A drive cage is an open-topped channel, and this part closes it. It also stops the carrying lever in its shut position. Lengths are from the lever's pivot, positive away from the connectors; heights are above the pivot.

- Cage: 74.8 mm over its side walls, from -49.4 to 52.
- Upper drive: top face at 6.5.
- Lever grip: rests on this part at height 8, with its outer edge at -52. A finger must get under that edge. Hand load 30 N.
- Lever hubs: they turn against the cage's sides, from -16 to 12.
- Drive grommets and screw heads, 7 mm across: at -36.3 and 40.3, height -5.5, both sides.
- An earthing tongue's tip moves in the far wall at 20, height 1.
- Air should pass. 20,000 a year.

The lever's rest fixes the outer face at height 8. With 1 mm sheet the inner face is at 7, half a millimetre over the drive. DX51D coil and a progressive die suit a flat piece with two bends.

Two flanges, 9.4 mm deep, fit outside the cage's walls and take three rivets each. They are cut away from -37 to 12.5, which clears the lever's hubs. Round notches of 6.8 mm radius clear the grommets and screw heads, and one of 3.6 mm clears the tongue.

At the connector end, a scallop 48 mm wide and 5 mm deep lets a finger lift the grip. Over a 15 mm drive the scallop alone is not enough: the gap under the grip is 1.5 mm, and a grip that ends at -52 stands only 1.7 mm beyond the drive's end at -50.3, so a nail catches it but no finger gets under. The lever's designer is therefore asked for a grip that reaches 8 mm further out, to -60, which leaves 60 - 50.3 = 9.7 mm for the finger. Until the lever has it, the finger's need is missed over a 15 mm drive, and the bay must not be made. The scallop runs in to -47, past the drive's end, so the cover takes none of that room.

A 58 x 52 mm window passes air and saves mass. A bead 0.8 mm high stiffens the strip beyond it, and two 3 mm pilot holes carry the piece through the die.

The model, in OpenSCAD:

```openscad
// Cover, drawn upside down: the lever's pivot is at x = -2, z = 11, and heights above it run toward -z.

$fn = 96;
eps = 0.01;

T = 1;
BEND_R = 0.8;
SIDES = [-1, 1];  // near and far
OUT = 60;  // beyond every wall
DRIVE_PITCH = 76.6;
DRIVE_HOLE_Z = [16.5, 35.5];
GROMMETS = [for (side = SIDES, z = DRIVE_HOLE_Z) [side * DRIVE_PITCH / 2, z]];
CAGE_HALF = 37.4;
TONGUES = [[1, 18, 37, 0, [27, 22.5]], [-1, 31, 34, -90, [24]]];  // side, x, root, turn, and the dimples from the root
COVER_Z = 3;
COVER_X = [-54, 50];
COVER_LIP = 12.4;
COVER_R = 2;
COVER_HALF = CAGE_HALF + T;
COVER_GAP = [-39, 10.5];  // the flanges are cut away for the lever
COVER_WAIST = 36;
COVER_WINDOW = [58, 52];
COVER_WINDOW_X = -7;
COVER_WINDOW_R = 4;
SCALLOP_HALF = 24;
SCALLOP_DEPTH = 5;
SCALLOP_R = 45;
COVER_BEAD_X = 40;
COVER_BEAD = [52, 2];
COVER_BEAD_H = 0.8;
PILOT_D = 3;
PILOTS = [[46, -19], [46, 19]];
GROMMET_ROOM = 6.8;  // radii of the notches in the flanges
TONGUE_ROOM = 3.6;
COVER_HOLE = 2.8;
RIVET_Z = 8.6;
RIVET_X = [[-45.3, 20.6, 45.3], [-45.3, 27, 45.3]];  // near and far side

// The block between two values on each axis.
module span(x, y, z) {
    translate([min(x), min(y), min(z)])
        cube([abs(x[1] - x[0]), abs(y[1] - y[0]), abs(z[1] - z[0])]);
}

// A round-ended form with walls at 45 degrees, standing on z = 0 with a foot just below;
// length and width are its top's.
module emboss(length, width, high) {
    hull()
        for (end = [-1, 1])
            translate([end * (length - width) / 2, 0, 0]) {
                cylinder(h = high, r1 = width / 2 + high, r2 = width / 2);
                translate([0, 0, -eps])
                    cylinder(h = eps, r = width / 2 + high);
            }
}

// Notches [x, z, radius] in the cover's flange, round the lower grommets and the first earthing tongue's tip.
function cover_notches(side) =
    let (tongue = TONGUES[0])
    concat(
        [for (g = GROMMETS) if (g[1] == DRIVE_HOLE_Z[0]) [g[0], g[1], GROMMET_ROOM]],
        side == tongue[0] ? [[tongue[1], tongue[2] - tongue[4][0], TONGUE_ROOM]] : []
    );

// Outline of the finger scallop's wave, its crest rounded, run out past the cover's end.
function scallop(steps = 12) =
    let (
        x = COVER_X[0],
        turn = atan2(SCALLOP_DEPTH, SCALLOP_HALF * 2 / 3),
        cx = x + SCALLOP_DEPTH - SCALLOP_R,
        cy = SCALLOP_HALF / 3 - SCALLOP_R * tan(turn / 2)
    )
    concat(
        [[x - 1, -SCALLOP_HALF], [x, -SCALLOP_HALF]],
        [for (i = [steps:-1:0]) let (a = turn * i / steps)
            [cx + SCALLOP_R * cos(a), -cy - SCALLOP_R * sin(a)]],
        [for (i = [0:steps]) let (a = turn * i / steps)
            [cx + SCALLOP_R * cos(a), cy + SCALLOP_R * sin(a)]],
        [[x, SCALLOP_HALF], [x - 1, SCALLOP_HALF]]
    );

// Section of a channel's outside or inside, its two lower corners rounded.
module trough(half, bottom, top, r) {
    hull() {
        for (side = SIDES)
            translate([side * (half - r), bottom + r])
                circle(r);
        translate([-half, bottom + r])
            square([2 * half, top - bottom - r]);
    }
}

// bent sheet: a channel with its flanges up
module channel() {
    difference() {
        translate([COVER_X[0], 0, 0])
            rotate([90, 0, 90])
                linear_extrude(COVER_X[1] - COVER_X[0])
                    difference() {
                        trough(COVER_HALF, COVER_Z, COVER_LIP, BEND_R + T);
                        trough(CAGE_HALF, COVER_Z + T, OUT, BEND_R);
                    }

        // rounded corners of the flanges
        translate([COVER_X[0], 0, COVER_LIP])
            rotate([90, 0, 0])
                linear_extrude(2 * OUT, center = true)
                    difference() {
                        translate([-eps, -COVER_R])
                            square(COVER_R + eps);
                        translate([COVER_R, -COVER_R])
                            circle(COVER_R);
                    }

        for (i = [0, 1]) {
            side = SIDES[i];
            span(COVER_GAP, [side * COVER_WAIST, side * OUT], [0, OUT]);
            for (n = concat(cover_notches(side), [for (x = RIVET_X[i]) [x, RIVET_Z, COVER_HOLE / 2]]))
                translate([n[0], side * (COVER_HALF - T / 2), n[1]])
                    rotate([90, 0, 0])
                        cylinder(h = 2 * T, r = n[2], center = true);
        }
    }
}

// openings in the floor
module openings() {
    translate([0, 0, COVER_Z - eps])
        linear_extrude(T + 2 * eps) {
            polygon(scallop());
            translate([COVER_WINDOW_X, 0])
                offset(r = COVER_WINDOW_R)
                    offset(delta = -COVER_WINDOW_R)
                        square(COVER_WINDOW, center = true);
            for (p = PILOTS)
                translate(p)
                    circle(d = PILOT_D);
        }
}

// stiffening bead
module bead(z) {
    translate([COVER_BEAD_X, 0, z])
        mirror([0, 0, 1])
            rotate([0, 0, 90])
                emboss(COVER_BEAD[0], COVER_BEAD[1], COVER_BEAD_H);
}

difference() {
    union() {
        channel();
        bead(COVER_Z);
    }
    openings();
    bead(COVER_Z + T);
}
```
